A fixed stainless tube passes through a turning spindle into a chamber of compressed air. This part must keep most of that air from escaping back along the tube.

- Tube: 21.92 mm in diameter, standing still, up to about 120 °C.
- Pocket: 27 mm in diameter and 8.5 mm long. It turns at up to 3,000 rpm. At both ends it is closed by flat faces with a 23 mm hole.
- Tube and pocket may be a few tenths of a millimetre out of line, and this changes as the gun warms up.
- The air is dry, holds some ozone, and pushes towards the rear face. A small leak is allowed, as it is vented.
- No lubricant, and no rubbing that could seize.

Quantity: 500 a year.

A gap fixed to either neighbour would have to be wider than their misalignment, and would then leak too much. So the ring floats: it follows the tube closely and is loose in the pocket.

Its bore is 22.00 mm, which leaves 0.08 mm of play on the tube. Outside it is 26 mm, so it can shift 0.5 mm to any side, and at 8 mm long it has 0.5 mm of end play. The air presses its rear face against the pocket's end, and that closes the way round the outside. Even when shifted fully, it still covers the 23 mm hole.

Graphite runs dry at the 3.5 m/s found here and stands the heat. It grows less than steel: over 100 K the tube gains about 0.04 mm and the ring 0.01 mm, so 0.05 mm of play remains.

It is turned from tube, with bore and sealing face in one chucking, because they must be square to each other.

The model, in FreeCAD:

```python
"""Throttle ring. Floats in its turning pocket, so that it follows the fixed tube."""

import FreeCAD as App
import Part
from FreeCAD import Vector

EDGE = 0.4
TUBE_D = 22
THROTTLE_D = 26
THROTTLE_L = 8

throttle = Part.makeCylinder(THROTTLE_D / 2, THROTTLE_L).cut(Part.makeCylinder(TUBE_D / 2, THROTTLE_L))

# All four edges are broken, the bore's too.
square = [e for e in throttle.Edges if isinstance(e.Curve, Part.Circle)]
throttle = throttle.makeChamfer(EDGE, square)

result = throttle
Part.show(result)
```
